- Fixed axle for a small plastic rotor that water turns inside an aquarium filter. It also keeps the rotor from dropping.
- Datum: the lower face of the boss from which it hangs.
- The boss has a blind hole, 2.46 mm across, that ends 7.6 mm above the datum.
- The rotor's hub is 11.6 mm long, with a bore of 2.8 mm at its top and 3.0 mm at its foot. It needs 0.8 mm of end float.
- Load: the rotor's few grams, and about 0.13 N from the water.
- It must stay in place for the filter's life without service, in fresh water up to 30 °C.
- 150,000 a year.

The length follows from the stack: 7.6 + 0.8 + 11.6 = 20 mm under the head. Because the pin bottoms in its hole, the float comes out right without a gauge.

Constant water and no service call for stainless steel 316. The pin is cold headed in one blow, and a knurl is then rolled on its upper end to bite into the boss. A press of 0.04 mm alone would slacken as the plastic boss creeps. So the knurl is 2.7 mm across, which sinks its crests 0.12 mm a side into the boss, and 6 mm long, from the tip's taper down. That still passes the hub's 2.8 mm bore. Its 20 straight teeth have grooves 0.1 mm deeper than the shank's surface, from which the rolling raises the crests.

The shank is 2.5 mm thick, a press fit in the 2.46 mm hole, and leaves 0.15 mm a side in the hub's tighter end. The head is 4.4 mm across and 1 mm high. That is enough to carry the hub past its 3.0 mm bore, and small enough to head easily.

A 0.15 mm bevel under the head avoids a sharp inner corner. The tip narrows from the knurl by 0.3 mm a side over 0.4 mm, to find the hole.

CAD program (CadQuery, mm):

```python
"""Rotor pin, upright as it hangs, with the knurl that holds it in the boss.

Z = 0 is the upper face of the head; the boss's lower face, the brief's datum, is at Z = 12.4.
"""

import cadquery as cq

PIN_R = 1.25
PIN_L = 20
PIN_HEAD_R = 2.2
PIN_HEAD_H = 1
KNURL_R = 1.35  # over the crests; the hub's bore is 1.4
KNURL_L = 6
KNURL_TEETH = 20
KNURL_Z = PIN_L - 0.4 - KNURL_L
PIN_SECTION = [(0, -PIN_HEAD_H), (PIN_HEAD_R - 0.3, -PIN_HEAD_H), (PIN_HEAD_R, 0.3 - PIN_HEAD_H), (PIN_HEAD_R, 0), (PIN_R + 0.15, 0), (PIN_R, 0.15),
               (PIN_R, KNURL_Z), (KNURL_R, KNURL_Z), (KNURL_R, PIN_L - 0.4), (PIN_R - 0.2, PIN_L), (0, PIN_L)]

pin = cq.Workplane("XZ").polyline(PIN_SECTION).close().revolve(360, (0, 0, 0), (0, 1, 0))

# The knurl's grooves, as deep under the shank as the crests stand over it; the first is 5 degrees round, off the solid's seam
grooves = (cq.Workplane("XY", origin=(0, 0, KNURL_Z)).polarArray(KNURL_R, 5, 360, KNURL_TEETH)
           .polygon(4, 4 * (KNURL_R - PIN_R)).extrude(KNURL_L + 1))

result = pin.cut(grooves)
```
